This plate closes the pocket over a pump's upper bearing and takes the bearing's thrust through a rubber ring. Heights are from the top face of the motor housing, on which it lies.

- Housing top: 46 mm across, with a 30 mm pocket. On a 38 mm circle, three M3 threads alternate with three 3 mm gas holes, 60° apart. Nitrogen must leave through the gas holes.
- Bearing holder in the pocket: 29.8 mm across, its flat top 0.2 mm below the datum.
- Rubber ring on the holder: 24 mm bore, 1.5 mm cord, to be squeezed 10% and kept central. It pushes up with 33 to 47 N.
- After a 0.2 mm rise, the holder must meet metal.
- A 13 mm shaft passes through at 60,000 rpm. Screw heads turn with it from 8.8 mm up, out to 29 mm across.
- The hollow rotor round it is 64 mm inside.
- The shop's lathes can't cut grooves in flat faces.
- Make 1,000 a year.

The rubber ring sets the recess. A 10% squeeze of 1.5 mm cord needs 1.35 mm of height; 0.2 mm is already there above the holder, so the recess is 1.15 mm deep. Its 27 mm outside matches the ring's and keeps it central.

A closed ring groove would have to be milled here. This recess runs in to the central hole instead, so an ordinary boring tool can turn it. The plate is 6061-T6, turned and then drilled.

Outside the recess the underside is flat. The holder's edge meets it after 0.2 mm, which makes the metal stop without another part.

The plate is 3 mm thick, and 1.85 mm remains over the recess. A 14 mm hole clears the shaft by 0.5 mm all round.

Six equal 3.4 mm holes lie on the 38 mm circle. Three take screws and three pass nitrogen, so the plate fits in any of six positions and can't block the gas.

The model, in CadQuery:

```python
"""Retainer."""

import cadquery as cq

CLEAR = {3: 3.4, 4: 4.5, 5: 5.5, 6: 6.6}
EDGE = 0.5
FINE_CORD = 1.5
FINE_DEPTH = 1.15
TOWER_NECK_R = 23
CUSHION_R = 12
RETAINER_T, RETAINER_BOLT_R = 3, 19
SHOULDER_R = 6.5

body = (
    cq.Workplane("XY")
    .circle(TOWER_NECK_R)
    .extrude(RETAINER_T)
    .faces(">Z")
    .edges()
    .chamfer(EDGE)
)

recess = cq.Workplane("XY").circle(CUSHION_R + FINE_CORD).extrude(FINE_DEPTH)
body = body.cut(recess)

result = (
    body.faces(">Z")
    .workplane(origin=(0, 0, RETAINER_T))
    .hole(2 * (SHOULDER_R + EDGE))
    .polarArray(RETAINER_BOLT_R, 0, 360, 6)
    .hole(CLEAR[3])
)
```
